Design the adapter that centres a stepper motor on the strain wave reducer in a robot's elbow. The motor's shaft drives the wave generator directly, so the two must be coaxial.

Datum: the common axis; angles as seen from the reducer. The motor is 42 mm square with a 22 mm pilot 2 mm high, and M3 threads 4.5 mm deep on a 31 mm square. The reducer's flange is 57 mm across, with a centring recess 34 mm across and 2 mm deep. M3 screws through that flange into the arm also hold your piece. On their 50 mm circle only the holes at 15, 75, 105, 165, 195 and 255° are free, with the motor's sides square to 0°. Screw heads are 5.5 mm across and must be reachable with the motor in place.

It carries the motor's 0.22 kg and its 0.28 N m. Dry room; 200 a year.

Coaxiality is the whole job, so the 22.05 mm bore and the 33.95 mm spigot are turned in 6061-T6, and the holes drilled after. The disc is 57 mm across, like the flange, and 4 mm thick. The spigot stands 1.5 mm high and so can't bottom in the 2 mm recess.

The motor goes on first, with countersunk M3 screws from the reducer's side, where the reducer then covers them. An M3×8 screw through 4 mm of plate enters the motor by 4 mm, just inside its 4.5 mm thread.

The six outer holes are plain, 3.4 mm. At 15° a screw stands 24.1 mm from the centreline. Its head therefore begins at 21.4 mm, which clears the motor's flat side by 0.4 mm, and a key reaches it past the motor.

The model, in CadQuery:

```python
"""Elbow motor plate."""

import math
import cadquery as cq


def polar(r, angle):
    return (r * math.cos(math.radians(angle)), r * math.sin(math.radians(angle)))


M3_CLEAR = 3.4
M3_HEAD = 6.7  # of the countersunk screw
EDGE = 0.4  # lead-in on seats, pilots and turned edges
PILOT_PLAY = 0.05
NEMA17_HOLES = 31
MOTOR_PILOT = 22
ELBOW_WAVE_FLANGE = 57  # the flanged unit of size 11
ELBOW_WAVE_CIRCLE = 50
MOTOR_PLATE_T = 4
INPUT_RECESS = 34
PLATE_SPIGOT = (INPUT_RECESS - PILOT_PLAY, MOTOR_PLATE_T + 1.5)
ELBOW_BOLTS = [polar(ELBOW_WAVE_CIRCLE / 2, a) for a in (15, 75, 105, 165, 195, 255)]  # the flange's holes that clear motor, stops and cables

flange = cq.Workplane("XY").circle(ELBOW_WAVE_FLANGE / 2).extrude(MOTOR_PLATE_T).edges("%CIRCLE").chamfer(EDGE)
spigot = cq.Workplane("XY").circle(PLATE_SPIGOT[0] / 2).extrude(PLATE_SPIGOT[1]).faces(">Z").chamfer(EDGE)

plate = (
    flange.union(spigot)
    .cut(cq.Workplane("XY").circle((MOTOR_PILOT + PILOT_PLAY) / 2).extrude(PLATE_SPIGOT[1]))
    .edges(cq.selectors.RadiusNthSelector(0))
    .chamfer(EDGE)
)

# motor screws, countersunk from the spigot's side
plate = (
    plate.copyWorkplane(cq.Workplane("XY", origin=(0, 0, MOTOR_PLATE_T)))
    .rarray(NEMA17_HOLES, NEMA17_HOLES, 2, 2)
    .cskHole(M3_CLEAR, M3_HEAD, 90)
)

# flange bolts
plate = (
    plate.copyWorkplane(cq.Workplane("XY", origin=(0, 0, MOTOR_PLATE_T)))
    .pushPoints(ELBOW_BOLTS)
    .hole(M3_CLEAR)
)

result = plate
```
